- Closes the rear of a magnetic screen round a motor's rotation sensor; magnets nearby put up to 90 mT across it.
- Datum: the rear end of the screen's sleeve, 8 mm outside and 7.2 mm inside.
- The sensor's board, 7.0 mm across, lies 1.0 mm inside and must be held against a ledge in front of it.
- On the board's back are solder joints at 2.5 mm radius. Two motor pins, 0.4 mm thick, stand 0.4 mm out there. Nothing metal may touch them.
- Six leads leave straight back from the board at 2.5 mm radius, 26° apart. Each wears a soft tube, 0.77 mm outside, which is to be bonded in this part.
- Total room behind the datum, tubes included: 7 mm.
- Thirty a year.

A screen works only if its end is closed with the same sort of metal, so the cap is soft magnetic stainless 430. It is turned from annealed bar, then drilled in a jig.

A disc 8 mm across and 0.4 mm thick covers the sleeve's end. From it a ring reaches 1.0 mm in and holds the board on its ledge. The ring is 7.17 mm outside, which leaves 0.03 mm for adhesive. Inside it is 6.3 mm, so it presses only on the board's rim and stays 0.45 mm off the motor pins. The hollow is 1.0 mm deep, and the pins use 0.4 mm of it.

Six 0.8 mm holes at 2.5 mm radius line up with the leads. At 26° they keep 0.32 mm of steel between them. Chamfers of 0.16 mm lead the ring in and break the outer rim.

The 0.4 mm floor is thin, so the cap is pressed home by its rim.

CAD program (CadQuery, mm):

```python
"""Encoder cap. It shuts the screen, and its spigot holds the board on the housing's shoulder, outside the pads."""

from math import cos, radians, sin
import cadquery as cq

GLUE_GAP = 0.03
LEAD_IN = 0.08
MOTOR_D = 8
BOARD_T = 0.8
BOARD_FRONT = -16.5
PAD_R = 2.5
LEAD_PITCH_ANGLE = 26
ENCODER_SEAT_D = 7.2
ENCODER_END = -18.3
CAP_T, CAP_ROOM_D, CAP_HOLE = 0.4, 6.3, 0.8
CAP_SPIGOT_D, CAP_SPIGOT_L = ENCODER_SEAT_D - GLUE_GAP, BOARD_FRONT - BOARD_T - ENCODER_END
LEADS = {"M+": "red", "B": "green", "GND": "blue", "A": "yellow", "+6V": "orange", "M-": "black"}
LEAD_ANGLES = [-90 + LEAD_PITCH_ANGLE * (k - (len(LEADS) - 1) / 2) for k in range(len(LEADS))]


def polar(radius, angle):
    return (radius * cos(radians(angle)), radius * sin(radians(angle)))


spigot = (
    cq.Workplane("XY")
    .circle(CAP_SPIGOT_D / 2)
    .extrude(CAP_SPIGOT_L)
    .edges(">Z")
    .chamfer(2 * LEAD_IN)
    .faces(">Z")
    .workplane(origin=(0, 0, 0))
    .hole(CAP_ROOM_D)
)

cap = (
    cq.Workplane("XY")
    .circle(MOTOR_D / 2)
    .extrude(-CAP_T)
    .edges("<Z")
    .chamfer(2 * LEAD_IN)
    .faces(">Z")
    .workplane(origin=(0, 0, 0))
    .pushPoints([polar(PAD_R, angle) for angle in LEAD_ANGLES])
    .hole(CAP_HOLE)
    .union(spigot)
)

result = cap
```
